Inside the robot's mast runs a carriage; outside hangs a shelf with cameras and probe. Please design the link between them, 60 a year.

Lengths count forward from the carriage's front face, heights from the shelf's top face. The mast's covers leave a slot 8 mm wide, from 3 to 6 mm forward, closed by brushes. Inside the covers there is room for 50 mm of width. The carriage and the shelf, 10 and 20 mm thick, may each be recessed up to 3 mm to locate the link. The shelf begins 9 mm forward. A beam on the shelf starts at 43 mm. Three 3.2 mm leads cross the slot 58 mm up and need a shroud fixed below them.

The hanging load is 13 kg, 200 mm forward. If the drawn-in probe's tip catches, 240 N acts 331 mm to one side; the lift's drive will be limited to that.

The slot sets the shape: a T in plan, with a thin neck. I mill it from aluminium 6061-T6, from both sides.

The neck is 6 mm thick, which leaves 1 mm each side, and only 11 mm long. It is 52 mm high. The hanging load bends it with 13 × 9.81 × 200 = 26 N m, which over 6 × 52²/6 mm³ is 9 MPa. Twist is the real case: 240 × 331 = 79 N m gives about 137 MPa of shear, against some 160 at yield.

The flange inside is 45.85 mm wide and 5 mm thick, with four countersunk M5 screws. Outside, the stem widens to 19.85 mm for two M6 threads from below. Both ends sit 3 mm deep in recesses with 0.15 mm of play across their width, so that the seats locate the load sideways and the screws clamp it. Both recesses run on past the blade: in height on the carriage, and lengthwise on the shelf, only the clamped screws hold it. Two M3 threads on top take the shroud.

The part in OpenSCAD (millimetres):

```openscad
// Blade. Y points forward, with the carriage's front face at y = 103; Z points up, with the shelf's top face at z = 359.

$fn = 96;
eps = 0.01;

COLUMN_Y = -61;
STAGE_PITCH = 86;
MAST_Y = COLUMN_Y + STAGE_PITCH;
SLED_V = 68;
SLED_T = 10;
SHELF_Z = [339, 359];
BLADE_T = 20;
BLADE_KEY = [3, 3];  // the blade is let into carriage and shelf
BLADE_PLAY = 0.15;
BLADE_FOOT = SHELF_Z[1] - BLADE_KEY[1];
BLADE_FLANGE = [23, 5];  // a flange inside the mast, and a thin neck through its slot
NECK_T = 6;
NECK_L = 11;
BEAM_Y = [146, 260];
SIDES = [1, -1];

function pitch(m) = lookup(m, [[3, 0.5], [4, 0.7], [5, 0.8], [6, 1], [8, 1.25]]);
function clear(m) = lookup(m, [[3, 3.4], [4, 4.5], [5, 5.5], [6, 6.6], [8, 9]]);

module block(x, y, z) {
    translate([min(x), min(y), min(z)])
        cube([abs(x[1] - x[0]), abs(y[1] - y[0]), abs(z[1] - z[0])]);
}

// Holes start at the origin and run along +z.
module drill(d, depth) {
    translate([0, 0, -eps])
        cylinder(d = d, h = depth + eps);
}

// A blind thread, with its core hole three pitches deeper.
module tap(m, depth) {
    drill(m - pitch(m), depth + 3 * pitch(m));
    drill(m, depth);
}

// A through hole with a 90 degree countersink.
module countersink(m, depth) {
    drill(clear(m), depth + eps);
    translate([0, 0, -eps])
        cylinder(r1 = 1.12 * m + eps, r2 = m / 2, h = 0.62 * m + eps);
}

BLADE_TOP = 408;
BLADE_SCREWS = [for (s = SIDES, z = [364, 400]) [s * 16, z]];
BLADE_SCREW_Y = [123, 138];
BLADE_BACK = MAST_Y + SLED_V + SLED_T - BLADE_KEY[0];
SHROUD_SCREWS = [for (s = SIDES) [s * 6.5, 130]];
BLADE_FRONT = BEAM_Y[0] - 0.5;
BLADE_R = 8;

module blade_outline() {
    polygon(concat(
        [[BLADE_BACK, BLADE_FOOT], [BLADE_FRONT, BLADE_FOOT]],
        [for (a = [0 : 360 / $fn : 90])
            [BLADE_FRONT - BLADE_R + BLADE_R * cos(a), BLADE_TOP - BLADE_R + BLADE_R * sin(a)]],
        [[BLADE_BACK, BLADE_TOP]]
    ));
}

half = BLADE_FLANGE[0] - BLADE_PLAY / 2;
neck = BLADE_BACK + BLADE_FLANGE[1];

module blade() {
    cut_z = [BLADE_FOOT - eps, BLADE_TOP + eps];
    difference() {
        rotate([90, 0, 90])
            linear_extrude(height = 2 * half, center = true)
                blade_outline();
        for (s = SIDES) {
            block([s * (BLADE_T - BLADE_PLAY) / 2, s * 30], [neck, BEAM_Y[0]], cut_z);
            block([s * NECK_T / 2, s * 30], [neck, neck + NECK_L], cut_z);
        }
        for (p = BLADE_SCREWS)
            translate([p[0], neck, p[1]])
                rotate([90, 0, 0])
                    countersink(5, BLADE_FLANGE[1]);
        for (y = BLADE_SCREW_Y)
            translate([0, y, BLADE_FOOT])
                tap(6, 16);
        for (p = SHROUD_SCREWS)
            translate([p[0], p[1], BLADE_TOP])
                rotate([180, 0, 0])
                    tap(3, 8);
    }
}

blade();
```
